A 35 W halogen bulb sits under a plastic hood on top of a microscope. Something has to stand between them. Heights are from the aluminium lamp base's top; other positions are from the light axis.

- The bulb is 9 mm across and lies level, 20 mm up, from 19 mm behind the axis to 14 mm in front. Its ceramic holder starts 19 mm behind, with a foot 32 mm wide and 2 mm high.
- Shade the hood's sides, its vented roof and the lamp lead. Take 15 W as absorbed, and lead it into the base.
- Leave the light free downwards, through a 20 mm opening on the axis, and let air in low down.
- The base has M3 threads 20.5 mm to the left and right of the axis. Two screw heads, 5.5 mm across, stand on it 22.5 mm to each side and 19 mm behind. From 15 mm in front of the axis it is cut 8 mm lower, and the air comes up there.
- It goes on after the bulb, from above, and comes off for a bulb change.
- Room: 26 mm to each side, 26 mm in front, 60 mm high. The hood's front is round, 28.8 mm from the axis at the level of the base's top, so the front corners have less.
- 2,000 a year.

Heat has to run down the walls into the base, so conductivity picks the material. With 7.5 W down each side wall, 31 x 1.5 mm in section and about 45 mm long, 1050 aluminium drops 7.5 x 0.045 / (220 x 46.5e-6) = 33 K. Stainless steel would drop over ten times that. 1050 also folds easily.

One laser-cut blank folds into a roof with four walls, 1.5 mm thick with 1.5 mm inside radii. The corners stay open, so nothing needs welding. The bulb has 8 mm of air at each side and almost 11 mm above.

The side walls end in feet that carry the heat down and take the two screws. The holes lie 3.3 mm clear of the bends. The front and rear walls stop 2 mm above the level of the base's top. Air enters below the front one, where the base is cut down; at the rear the holder's foot leaves only a 0.5 mm slot.

The feet's front corners are clipped by 2 mm. Square corners would lie 28.6 mm from the axis, only 0.2 mm inside the round hood, and the play in the screw holes could use that up. The clipped ones reach 27.5 mm, which leaves 1.3 mm.

The rear wall has a notch 11 mm wide, open at the bottom and reaching 26 mm above the base. The shield therefore drops over the fitted bulb, with 1 mm to spare on each side.

The part in FreeCAD (millimetres):

```python
"""Heat shield. A folded box round the bulb: it shades hood, vents and lead, and leads the heat into the base."""

import math

import FreeCAD as App
import Part
from FreeCAD import Vector

SHIELD_T, SHIELD_ROOF, SHIELD_H, SHIELD_FOOT, SHIELD_LIFT, SHIELD_NOTCH, SHIELD_SCREWS = 1.5, (11, 15.5), 36, 8.5, 2, (5.5, 24), [(-20.5, 0), (20.5, 0)]
BULB_Y = 19  # from the holder's face to the filament
SHIELD_CLIP = 2  # off the feet's front corners, which the round hood leaves less room


def folded(side, across, along, half):
    """A folded sheet, half each way along its bends. side is the right half of its outline: (across, z, corner radius)."""
    outline = side + [(-u, z, radius) for u, z, radius in reversed(side)]
    points = [across * u + Vector(0, 0, z) - along * half for u, z, radius in outline]
    corners = []
    for i, point in enumerate(points):
        radius = outline[i][2]
        before, after = points[i - 1], points[(i + 1) % len(points)]
        start = point + (before - point).normalize() * radius
        end = point + (after - point).normalize() * radius
        centre = start + end - point
        middle = centre + (point - centre) * (1 / math.sqrt(2))
        corners.append((radius, start, middle, end))
    edges = []
    for i, (radius, start, middle, end) in enumerate(corners):
        edges.append(Part.LineSegment(corners[i - 1][3], start).toShape())
        if radius:
            edges.append(Part.Arc(start, middle, end).toShape())
    return Part.Face(Part.Wire(edges)).extrude(along * (2 * half))


r, low = 1.5 * SHIELD_T, SHIELD_T / 2
x, y = [half + r for half in SHIELD_ROOF]
walls = [
    (x - low, SHIELD_H - low, r - low),
    (x - low, 0, r + low),
    (x + r + SHIELD_FOOT, 0, 0),
    (x + r + SHIELD_FOOT, SHIELD_T, 0),
    (x + low, SHIELD_T, r - low),
    (x + low, SHIELD_H + low, r + low),
]
flaps = [
    (y - low, SHIELD_H - low, r - low),
    (y - low, SHIELD_LIFT, 0),
    (y + low, SHIELD_LIFT, 0),
    (y + low, SHIELD_H + low, r + low),
]
p = folded(walls, Vector(1, 0, 0), Vector(0, 1, 0), SHIELD_ROOF[1])
p = p.fuse(folded(flaps, Vector(0, 1, 0), Vector(1, 0, 0), SHIELD_ROOF[0])).removeSplitter()
p = p.cut(Part.makeBox(2 * SHIELD_NOTCH[0], BULB_Y, SHIELD_LIFT + SHIELD_NOTCH[1], Vector(-SHIELD_NOTCH[0], 0, 0)))
for sx, sy in SHIELD_SCREWS:
    p = p.cut(Part.makeCylinder(3.4 / 2, SHIELD_T, Vector(sx, sy, 0)))
for side in (1, -1):  # clip the feet's front corners
    corner = Vector(side * (x + r + SHIELD_FOOT), -SHIELD_ROOF[1], 0)
    clip = Part.makePolygon([corner, corner - Vector(side * SHIELD_CLIP, 0, 0), corner + Vector(0, SHIELD_CLIP, 0), corner])
    p = p.cut(Part.Face(clip).extrude(Vector(0, 0, SHIELD_T)))

result = p.removeSplitter()
Part.show(result)
```
